- Catches the lower runner of a shear blade after it has crossed an open mouth, then holds the blade against the hook while it cuts.
- Positions: forward from the cylinder's shoulder, down from its axis.
- Mouth's front side at 183; the hook plate behind this part ends at 279 forward and 70 down.
- Blade: 12.8 mm thick, lower edge at 37.85 down, with a 1 mm chamfer on its corner away from the hook plate; nose stops at 228. It may arrive about 0.8 mm low. Nothing may stand above 28 down.
- For service the blade slides out forward through here.
- Hook plate offers M16 threads at 203 and 247, 54 down, 25 deep, and 8 mm dowels standing 9 mm out at (230, 62 down) and (220, 46 down).
- Parting force: 12 kN. No plate covers it outside.
- 20 a year, in sea water. The tool carries a zinc anode, and the blade's track is packed with grease.

A runner that arrives low must be lifted, not hit. Over the first 5 mm the track's floor falls away at 22 degrees, which gives 2 mm of room against 0.8 mm of droop.

Beyond that is a rebate 13 mm deep and 10 high, open at the front so the blade can leave that way. The lip behind it is 17 mm thick.

The block is 84 mm long, 42 high and 30 thick. It ends at 267 mm, well past the nose's 228. Nothing outside helps to hold it, so two M16 cap screws clamp it and two dowels fix its place. The counterbores, 26 mm across and 13 deep, let 35 mm screws reach 18 mm into the hook. The fillet under an M16 head is up to 17.7 mm across, and would ride on the sharp rim of a plain 16.5 mm screw hole. So that rim, at the counterbore's floor, is chamfered to 18 mm across.

It is milled from stainless 420 flat bar, hardened in the rebate against wear, and ground. Bare 420 pits in sea water, so it relies on the grease in the track and on the tool's zinc anode.

CAD program (OpenSCAD, mm):

```openscad
// Tip block. Takes the blade's lower runner beyond the mouth before the track on the cylinder's side lets it go, and keeps it
// against the jaw, which is the hook plate.
//
// X is zero at the cylinder's shoulder and Y at its axis; forward and down are negative. Z rises outward from the hook plate's face.

$fn = 96;
eps = 0.01;

LEAD_IN = 0.5;
DRILL_POINT = 140;
REAM_STOCK = 0.3;
DOWEL_FIT = 0.03;  // reamers so much under size grip a dowel, so much over let it slip
TONGUE_W = 47;
HEAD_HALF = 70;  // the block's foot lies so far below the axis
CHANNEL_W = 13;  // the blade's track
CHANNEL_HALF = 38;
LIP_H = 10;
LIP_EDGE = CHANNEL_HALF - LIP_H;
HOOK_TIP = -183;
RAIL_T = (TONGUE_W + CHANNEL_W) / 2;
TIP_BLOCK_L = 84;
REBATE_R = 0.5;
LIP_RUN_OUT = 0.2;  // the lip is ground so much deeper than the rebate's root
ENTRY_L = 5;  // the track's floor falls away toward the mouth
ENTRY_ANGLE = 22;
BIG_HOLE = 16.5;
BIG_HOLE_RIM = 18;  // the rim clears the fillet under a cap screw's head
COUNTERBORE_D = 26;
COUNTERBORE_H = 13;
COUNTERBORE_R = 0.5;
SCREW_Y = 54;
TIP_SCREWS = [[-247, -SCREW_Y], [-203, -SCREW_Y]];
DOWEL_D = 8;
DOWEL_L = 20;
DOWEL_IN_JAW = 11;
TIP_DOWELS = [[-230, -62], [-220, -46]];
DOWEL_ROOM = 1;  // under the free end

// Length of a drill's point.
function point_length(d) = d / 2 / tan(DRILL_POINT / 2);

// The room of a blind hole above z = 0: a reamed bore, a chamfered mouth and the drill's point.
module dowel_hole(d, fit, depth) {
    bore = (d + fit) / 2;
    drill = (d - REAM_STOCK) / 2;
    bottom = depth + DOWEL_ROOM;
    rotate_extrude()
        polygon([
            [0, -eps],
            [bore + LEAD_IN + eps, -eps],
            [bore, LEAD_IN],
            [bore, depth],
            [drill, depth],
            [drill, bottom],
            [0, bottom + point_length(2 * drill)]
        ]);
}

// A through hole with a chamfered mouth on the jaw's side and a counterbore for the screw's head.
module screw_hole() {
    hole = BIG_HOLE / 2;
    rim = BIG_HOLE_RIM / 2;
    head = COUNTERBORE_D / 2;
    seat = RAIL_T - COUNTERBORE_H;
    rotate_extrude()
        polygon(concat(
            [
                [0, -eps],
                [hole + LEAD_IN + eps, -eps],
                [hole, LEAD_IN],
                [hole, seat - (rim - hole)],
                [rim, seat]
            ],
            [for (i = [0:24]) let (a = -90 + i * 90 / 24)
                [head - COUNTERBORE_R + COUNTERBORE_R * cos(a),
                 seat + COUNTERBORE_R + COUNTERBORE_R * sin(a)]],
            [[head, RAIL_T + eps], [0, RAIL_T + eps]]
        ));
}

// Section of the rebate, its floor at x = 0 and its root rounded.
module rebate_section() {
    offset(r = REBATE_R) offset(delta = -REBATE_R)
        translate([0, -1])
            square([LIP_H + 1, CHANNEL_W - LIP_RUN_OUT + 1]);
}

module track() {
    translate([HOOK_TIP - TIP_BLOCK_L - 1, -CHANNEL_HALF, 0])
        rotate([90, 0, 90])
            linear_extrude(TIP_BLOCK_L + 2) {
                rebate_section();
                // the lip
                translate([REBATE_R, -1])
                    square([LIP_H + 1, CHANNEL_W + 1]);
            }
    // the entry
    translate([HOOK_TIP - ENTRY_L, -CHANNEL_HALF, 0])
        rotate(-ENTRY_ANGLE)
            translate([-1, 0, 0])
                rotate([90, 0, 90])
                    linear_extrude(2 * ENTRY_L)
                        rebate_section();
}

// One length of the blade's track: a bar with a rebate on the jaw's side, two screw holes and two dowel holes.
difference() {
    translate([HOOK_TIP - TIP_BLOCK_L, -HEAD_HALF, 0])
        cube([TIP_BLOCK_L, HEAD_HALF - LIP_EDGE, RAIL_T]);
    track();
    for (p = TIP_SCREWS)
        translate(p) screw_hole();
    for (p = TIP_DOWELS)
        translate(p) dowel_hole(DOWEL_D, DOWEL_FIT, DOWEL_L - DOWEL_IN_JAW + DOWEL_ROOM);
}
```
